A slim mast beside a welding robot holds a swinging jib, from which the wire conduit hangs. This is the mast's lower half. The upper half is a pipe that stands in it and is set to height on site.

- Datum: the floor and the mast's axis.
- Below: a foot plate with its top at 12 mm, and four ribs against the mast, 80 mm high, at 90° to each other.
- Above: a Ø48.3 pipe, with its lower end at about 1,050 mm. It must be held upright, without play, and stay adjustable with a spanner.
- The jib works at 2,665 mm. It bends the mast with 100 N m; add a 100 N sideways pull at that height.
- Painted, indoors. 300 a year.

A standard tube of 60 × 5 mm has a 50 mm bore, so the 48.3 mm pipe slides in with 0.85 mm all round. That gap would let the jib droop, so clamp screws take it up: M6, from four sides, in three rows at 1,121, 1,291 and 1,461 mm. They also centre the pipe and set it plumb. The outer rows stand 340 mm apart and share the bending moment as a pair of small forces.

The 5 mm wall gives each screw five full threads, so no nuts have to be welded on.

At the foot the moments add up to 100 + 100 × 2.65 = 365 N m, which is 33 MPa in the tube, far below S235's yield.

It is sawn to 1,500 mm, drilled and tapped, and powder coated once the foot and ribs are welded on. Plugs keep the powder out of the twelve threads, or the clamp screws would jam.

The part in FreeCAD (millimetres):

```python
"""Lower mast."""

import FreeCAD as App
import Part
from FreeCAD import Vector

MAST_FOOT_SHEET = 12
LOWER_MAST, LOWER_MAST_WALL, LOWER_MAST_TOP = 60, 5, 1512
MAST_SCREW_ROWS = (1121, 1291, 1461)
MAST_TAP = 6

foot = Vector(0, 0, MAST_FOOT_SHEET)
length = LOWER_MAST_TOP - MAST_FOOT_SHEET
tube = Part.makeCylinder(LOWER_MAST / 2, length, foot).cut(
    Part.makeCylinder(LOWER_MAST / 2 - LOWER_MAST_WALL, length, foot))

# Tapped through the wall on all four sides
taps = []
for out in (Vector(1, 0, 0), Vector(-1, 0, 0), Vector(0, 1, 0), Vector(0, -1, 0)):
    for z in MAST_SCREW_ROWS:
        start = out * (LOWER_MAST / 2 - LOWER_MAST_WALL - 1) + Vector(0, 0, z)
        taps.append(Part.makeCylinder(MAST_TAP / 2, LOWER_MAST_WALL + 2, start, out))

result = tube.cut(taps)
Part.show(result)
```
